We need the ornamental plate that closes the wall round a tap's inlet: lobed edge, leaves on a dotted ground, to suit bright brass fittings of an old style.

Take the inlet's axis as datum. The plate slips over a 20.955 mm threaded shank from behind and rests on a flat shoulder 42 mm across, where the shank has a 0.8 mm radius. Just in front of the shoulder the tap swells to 44 mm. Behind the plate a 60 mm sponge ring presses it forward; that is its only load. Shoulder and wall are 4.2 to 6 mm apart, and the sponge needs at least 2 mm of that.

It must hide old marks 80 mm across and stay within 120 mm. It will be splashed daily and rubbed with metal polish. Quantity: 400 a year.

With hardly any load, looks and thickness decide. A 2 mm sheet of C260 brass leaves the sponge 2.2 mm at the tightest. It is laser cut, engraved on a mill and polished; 400 a year would not pay for a press die.

The edge has 17 lobes. The notches stay at least 45.5 mm from the centre, so 91 mm is covered all round. Notches and tips are rounded, and the front edge has a 1 mm radius for the polishing cloth.

The hole is 21.4 mm, which slips over the thread and centres the plate. Its front is countersunk to 22.6 mm; without that, the plate would ride on the shank's 0.8 mm radius, which spreads to 22.56 mm.

A 120° point cuts lines 0.25 mm deep and 0.87 mm wide. Each dot stands inside an engraved ring 1.62 mm across, on a 1.65 mm pitch, so neighbouring rings do not cut each other. A plain circle of 47 mm frames the tap's 44 mm swelling.

CAD program (build123d, mm):

```python
"""Flange."""

import math
from build123d import *

FLANGE_T, FLANGE_EDGE = 2, 1
FLANGE_HOLE, HOLE_SINK = 21.4, 22.6  # slips over the inlet; the countersink clears the radius at its shoulder
LOBES, NOTCH_R, TIP_R, FLANK_R = 17, 45.5, 52, 12
NOTCH_ROUND, TIP_ROUND = 1.5, 6
ARCH_FOOT_R, ARCH_TIP_R, CIRCLE_R = 41.5, 48, 23.5  # the chased border, outside and inside
VEE_ANGLE, LINE_DEEP, END_DEEP = 120, 0.25, 0.28  # the tracer's strokes are engraved as vees with round ends
DOT_R, DOT_DEEP = 0.55, 0.15  # so is the ring punch's mark round each standing dot
DOT_PITCH, DOT_CLEAR = 1.65, 0.9
VEE_SLOPE = math.tan(math.radians(VEE_ANGLE / 2))
LEAVES = [
    [(0, 37.5), (-2, 40.5), (-6, 45), (-7, 42), (-6, 38.5), (-12, 37), (-18, 37.5), (-20, 39), (-23, 39.5), (-22.5, 36.5),
     (-20.5, 34.5), (-25, 30), (-31, 27.5), (-33.5, 28.5), (-36, 28.5), (-34, 25), (-28.5, 23.5), (-33, 17), (-39, 14.5),
     (-41.5, 14.5), (-44, 14), (-38, 9.5), (-31, 11.5), (-29, 12.5), (-26.5, 13), (-25, 10), (-22.5, 7)],
    [(0, 34.5), (-12, 34), (-21.5, 29.5), (-25.5, 21), (-19, 14)],
    [(-15, 18), (-19.5, 21), (-19, 25.5), (-12, 28.5), (-5, 27.5), (-2.5, 26), (-1, 23.5)],
    [(-23.5, 2), (-33, 2.5), (-44, 0.5), (-40, -3), (-37.5, -8), (-37.5, -12), (-38, -16), (-40.5, -17), (-42, -19),
     (-36, -20.5), (-31, -24), (-31, -27), (-29.5, -29.5), (-21, -26.5), (-13, -22), (-13, -30), (-18, -38), (-11, -35.5),
     (-8.5, -27), (-7.5, -24.5), (-5, -23)],
    [(-20, -12.5), (-22.5, -15), (-27, -16), (-29, -14.5), (-30, -12), (-28, -12.5), (-26, -11.5), (-31, -8), (-35, -13),
     (-29, -21), (-15.5, -17.5)],
    [(-1, -23.5), (-2.5, -36), (0, -45)]]
VEINS = [[(-35, -2.5), (-30, -0.5), (-25.5, 0)], [(-30, -5), (-28, -4), (-25, -4)], [(-36, 12.5), (-32, 14.5), (-28.5, 18)],
         [(-17, 24), (-14.5, 24), (-12, 23)], [(-32.5, 26), (-29, 25.5), (-26, 27)], [(-19.5, 32.5), (-16.5, 34.5), (-12.5, 35.5)],
         [(-27, 19), (-26.5, 16.5), (-25, 14)], [(-24, -8), (-22.5, -10), (-22, -12)]]
DOWN = (Align.CENTER, Align.CENTER, Align.MAX)


def polar(r, angle):
    return Vector(r, 0).rotate(Axis.Z, angle)


def arcs(points, side=1):
    """A chain of arcs, each through three points; side -1 mirrors it."""
    points = [(side * x, y) for x, y in points]
    return [Edge.make_three_point_arc(*points[k:k + 3]) for k in range(0, len(points) - 1, 2)]


def arches(foot_r, tip_r):
    """A ring of pointed arches, one for each lobe, with a tip straight down."""
    corners = [polar(foot_r if k % 2 else tip_r, -90 + k * 180 / LOBES) for k in range(2 * LOBES + 1)]
    with BuildLine() as ring:
        for a, b in zip(corners, corners[1:]):
            RadiusArc(a, b, -FLANK_R)
    return ring.wire()


def flange_outline():
    with BuildSketch() as outline:
        add(Face(arches(NOTCH_R, TIP_R)))
        fillet([v for v in outline.vertices() if Vector(v).length > TIP_R - 0.1], TIP_ROUND)
        fillet([v for v in outline.vertices() if Vector(v).length < NOTCH_R + 0.1], NOTCH_ROUND)
    return outline.face()


def chased_lines():
    """The leaves and their veins, on both halves, each line as its arcs."""
    return [arcs(points, side) for side in (1, -1) for points in LEAVES + VEINS]


def dots():
    """The centres of the dots: a honeycomb inside the border, off the leaves and close up to the lines."""
    border = arches(ARCH_FOOT_R, ARCH_TIP_R)
    lines = Compound([border, *(arc for points in LEAVES for arc in arcs(points))])
    fields = [Face(border), *(Face(Wire(arcs(p) + Wire.make_polygon([p[-1], (0, 0), p[0]], close=False).edges())) for p in LEAVES)]
    n = round(ARCH_TIP_R / DOT_PITCH) + 5
    grid = [Vector(-(i + j % 2 / 2) * DOT_PITCH, j * DOT_PITCH * math.sqrt(3) / 2) for j in range(-n, n) for i in range(n)]
    left = [p for p in grid if CIRCLE_R + DOT_CLEAR < p.length < ARCH_TIP_R
            and sum(f.is_inside(p - (0.01, 0)) for f in fields) % 2 and lines.distance_to(p) > DOT_CLEAR]
    return left + [Vector(-p.X, p.Y) for p in left if p.X]


def vee(r, deep, angle=360):
    """An engraved groove on a radius about the z axis."""
    with BuildPart() as groove:
        with BuildSketch(Plane.XZ):
            Polygon((r - deep * VEE_SLOPE, 0), (r, -deep), (r + deep * VEE_SLOPE, 0), align=None)
        revolve(axis=Axis.Z, revolution_arc=angle)
    return groove.part


def stroke(arc):
    """The groove along an arc of the ornament, without its round ends."""
    a, b = arc @ 0 - arc.arc_center, arc @ 1 - arc.arc_center
    return Plane(arc.arc_center, x_dir=a if a.cross(b).Z > 0 else b, z_dir=(0, 0, 1)) * vee(arc.radius, LINE_DEEP, a.get_angle(b))


lines = [arc for line in (arches(ARCH_FOOT_R, ARCH_TIP_R).edges(), *chased_lines()) for arc in line]
strokes, circle, ring = [stroke(arc) for arc in lines], vee(CIRCLE_R, LINE_DEEP), vee(DOT_R, DOT_DEEP)
with BuildPart() as flange:
    extrude(flange_outline(), amount=FLANGE_T, dir=(0, 0, 1))
    fillet(flange.edges().group_by(Axis.Z)[-1], FLANGE_EDGE)
    with Locations((0, 0, FLANGE_T)):
        CounterSinkHole(FLANGE_HOLE / 2, HOLE_SINK / 2, FLANGE_T, VEE_ANGLE)
        add([circle, *strokes], mode=Mode.SUBTRACT)
        with Locations(list({arc @ end for arc in lines for end in (0, 1)})):
            Cone(0, END_DEEP * VEE_SLOPE, END_DEEP, align=DOWN, mode=Mode.SUBTRACT)
        with Locations(dots()):
            add(ring, mode=Mode.SUBTRACT)

result = flange.part
```
